A drone's wing plugs onto a 10 mm carbon tube near its trailing edge. Inside the wing that tube needs a permanent guide, so that the wing slides on by hand in the field, time after time, and sits without rattle.

Along the span, the wing's root face is at 105 mm from the aircraft's centre, and a closed rib stands at 165.1 mm. The tube ends at 164.7 mm. The root rib will be bored to suit your outside size, but it is only about 20 mm deep there and must keep 3.5 mm of wood above and below the hole. Twisting of the wing presses the tube sideways with up to 120 N. 600 a year, one in each wing.

A plain tube does this, so I saw it from rolled phenolic tube. It is hard enough for carbon to slide in, light, and takes epoxy well.

The bore is 10.2 mm: 0.2 mm of play lets the wing go on by hand and is too little to rattle much. A 0.6 mm wall makes the outside 11.4 mm. With a glue gap the rib's hole is 11.6 mm, which leaves about 4 mm of wood above and below.

The length is 59.9 mm, from just inside the root face to the closed rib. The sleeve butts against that rib and is bonded there, so the rib also shuts the carbon tube in. Using the whole length guides the tube best.

The part in FreeCAD (millimetres):

```python
"""Rear wing sleeve."""

import FreeCAD as App
import Part
from FreeCAD import Vector

BOND = 0.1
ROOT_X = 105
REAR_JOINER_D, REAR_JOINER_END = 10, 165
SLEEVE_WALL, SLEEVE_PLAY = 0.6, 0.2


def sleeve_d(joiner_d):
    return joiner_d + SLEEVE_PLAY + 2 * SLEEVE_WALL


def tube(d, bore, length):
    """Along x, about its middle."""
    start = Vector(-length / 2, 0, 0)
    axis = Vector(1, 0, 0)
    outside = Part.makeCylinder(d / 2, length, start, axis)
    inside = Part.makeCylinder(bore / 2, length, start, axis)
    return outside.cut(inside)


length = REAR_JOINER_END - ROOT_X - BOND

result = tube(sleeve_d(REAR_JOINER_D), REAR_JOINER_D + SLEEVE_PLAY, length)
Part.show(result)
```
